Design the plate that holds a small servo motor in the cheek of a robot's wrist. Take the plate's seat as zero, heights toward the gears, mm.

- Cheek: round recess 164 across, with a 134 opening behind it and six M6 threads on a 148 circle.
- Motor, on the opening's side: flange 100 square at height 0, its corners rounded by 16 to 128 across, pilot 95 × 3, O-ring of 2.5 cord, four M6 screws on a 115 circle. It goes in together with the plate.
- Shaft: 24 across; its pinion starts at height 22.
- Next to it an idler turns, centre 104 away. Its hub, 60 across, has its underside at height 19.

The motor gives 24 N m at most. Grease lies on the gear side only. The wrist should stay light. 300 a year.

The plate centres the motor and seals it from the grease, under a light load. I turn it from 6061-T6: the wrist wants low mass, and both centring diameters come from one axis, which keeps the pinion's centre distance true.

It is 164 across, less 0.06 play, and 19 thick in the middle, 3 mm below the pinion. The motor's seat is 5 deep: 3 for the pilot and 2 for the O-ring, squeezed by a fifth. Four M6 threads go 12 deep, twice their diameter, as aluminium asks.

The idler's hub reaches to 104 − 30 = 74 mm from the plate's centre, so it passes over the rim. At full thickness it would rub. Outside a diameter of 132 the rim is therefore stepped down to 17, which leaves a 2 mm gap. The six M6 heads are sunk 6.4 there and stay below the rim. A 26 mm bore passes the shaft. Grease gets in there too, so the motor needs its own shaft seal. The O-ring seals round the pilot, and liquid gasket spread on the recess's floor seals under the rim.

CAD program (CadQuery, mm):

```python
"""Motor plate 5."""

import math
import cadquery as cq

CAST_PLAY = 0.06  # comes off a spigot that is located in a bore milled in a casting
SEAT_PLAY = 0.02  # goes onto the seat of a bought spigot: H7 on h7
SQUEEZE = 0.8  # what is left of the thickness of a gasket or O-ring
POINT = 118  # of a drill
PILOT = 3  # how far a motor's pilot stands out
PLATE_5_D = 164
PLATE_5 = 19
SMALL_SEAT = 95 + SEAT_PLAY
SMALL_DEPTH = PILOT + SQUEEZE * 2.5  # room for an O-ring between the seat's floor and the pilot
PLATE_5_RIM, PLATE_5_STEP_D = 17, 132  # the rim is stepped down, and the idler's hub runs clear over it
EDGE = 0.5  # usual chamfer

# Stepped disc with its bore and the motor's seat
plate = (
    cq.Workplane("XY")
    .circle((PLATE_5_D - CAST_PLAY) / 2)
    .extrude(PLATE_5_RIM)
    .edges("%CIRCLE")
    .chamfer(EDGE)
    .faces(">Z")
    .workplane()
    .circle(PLATE_5_STEP_D / 2)
    .extrude(PLATE_5 - PLATE_5_RIM)
    .faces(">Z")
    .workplane()
    .hole(26)
    .faces(">Z")
    .edges()
    .chamfer(EDGE)
    .faces("<Z")
    .workplane()
    .hole(SMALL_SEAT, SMALL_DEPTH)
    .faces("<Z")
    .edges(cq.selectors.RadiusNthSelector(0))
    .chamfer(EDGE)
)

# Counterbored M6 clearance holes in the rim
plate = (
    plate.copyWorkplane(cq.Workplane("XY", origin=(0, 0, PLATE_5_RIM)))
    .polarArray(148 / 2, 0, 360, 6)
    .cboreHole(6.6, 11, 6.4)
)

# Blind M6 holes for the motor, with their threads at the major diameter
TAP_DRILL, TAP_DEPTH, DRILL_DEPTH = 5, 12, 15
tap = (
    cq.Workplane("XZ")
    .polyline([
        (0, 0),
        (6 / 2, 0),
        (6 / 2, TAP_DEPTH),
        (TAP_DRILL / 2, TAP_DEPTH),
        (TAP_DRILL / 2, DRILL_DEPTH),
        (0, DRILL_DEPTH + TAP_DRILL / 2 / math.tan(math.radians(POINT / 2))),
    ])
    .close()
    .revolve()
)
result = (
    plate.copyWorkplane(cq.Workplane("XY"))
    .polarArray(115 / 2, 45, 360, 4)
    .eachpoint(tap.val(), combine="cut")
)
```
